A lamp shines up past the edge of a turning wafer into a camera. This plate covers the lamp and limits its light. Origin: the optical axis, on the deck's top face; x points away from the wafer's centre.

The wafer's back passes at z 10, and the plate must stay at least 2 below it. The camera sees a line along x, 6.85 to each side of the axis. The lamp's barrel, 20 in diameter, stands 5 out of the deck. A glass window, 18 in diameter and 1 thick, has to seal the way up. The deck has M3 threads at y ±72. The plate itself needs two M3 threads at x ±6, y 32, left free for a teaching jig. A wall stands at x 14, and a robot blade comes as near as x -30. There's no load beyond wiping with isopropanol. We build 300 a year, in a clean room.

Height is what is scarce here. The barrel ends at z 5, the glass lies from 5.5 to 6.5, and 1 mm of metal above it carries the slit. That makes 7.5, which leaves 2.5 to the wafer.

The slit is 15 x 2, a little longer than the 13.7 the camera sees, so its ends stay out of the picture. An 8 mm eye opens its middle. From below, a 20.5 bore clears the barrel and an 18.1 bore takes the glass, which is bonded in.

I mill the plate from aluminium and anodise it black against stray light. It is 156 long, to reach both screws, and 26.5 wide, ending 0.5 before the wall. The screw heads sink into counterbores 3.5 deep. The top edges toward the wafer's centre and at the ends are rounded to R2, so a cloth passes over them.

CAD program (CadQuery, mm):

```python
"""Lower sensor plate. Origin: the optical axis, on the underside."""

import cadquery as cq

clear_d = {3: 3.4, 4: 4.5, 5: 5.5}
cbore_d = {3: 6.5, 4: 8, 5: 9.5}
cbore_h = {3: 3.5, 4: 4.5}
housing_h = 24
deck_t = 10
deck_z = housing_h + deck_t
optic_x = 150
sill_x, sill_end, sill_w, sill_h, sill_r, sill_edge_r = 137, 163.5, 156, 7.5, 10, 2
sill_screw_y, sill_jig_holes, eye_d = 72, [(x, 32) for x in (-6, 6)], 8
field_l, field_w = 15, 2  # a slit across the eye, under the CCD's line: edge and notch stay in view at 5 off centre
window_d, window_t, window_z, bond = 18, 1, 39.5, 0.1
sill_room_d, sill_room_h = 20.5, 5.3  # over the lamp barrel

sill_holes = [(0, -sill_screw_y), (0, sill_screw_y)]

front, back, glass = sill_x - optic_x, sill_end - optic_x, window_z - deck_z

plate = (
    cq.Workplane("XY")
    .moveTo((front + back) / 2, 0)
    .rect(back - front, sill_w)
    .extrude(sill_h)
    .edges("|Z and <X")
    .fillet(sill_r)
    .faces(">Z")
    .edges("not >X")
    .fillet(sill_edge_r)
)

plate = (
    plate.faces(">Z")
    .workplane(origin=(0, 0, 0))
    .hole(eye_d)
    .pushPoints([(0, 0)])
    .slot2D(field_l, field_w)
    .cutThruAll()
    .pushPoints(sill_holes)
    .cboreHole(clear_d[3], cbore_d[3], cbore_h[3])
    .pushPoints(sill_jig_holes)
    .hole(3)
)

plate = (
    plate.faces("<Z")
    .workplane(origin=(0, 0, 0))
    .hole(sill_room_d, sill_room_h)
    .pushPoints([(0, 0)])
    .hole(window_d + bond, glass + window_t)
)

result = plate
```
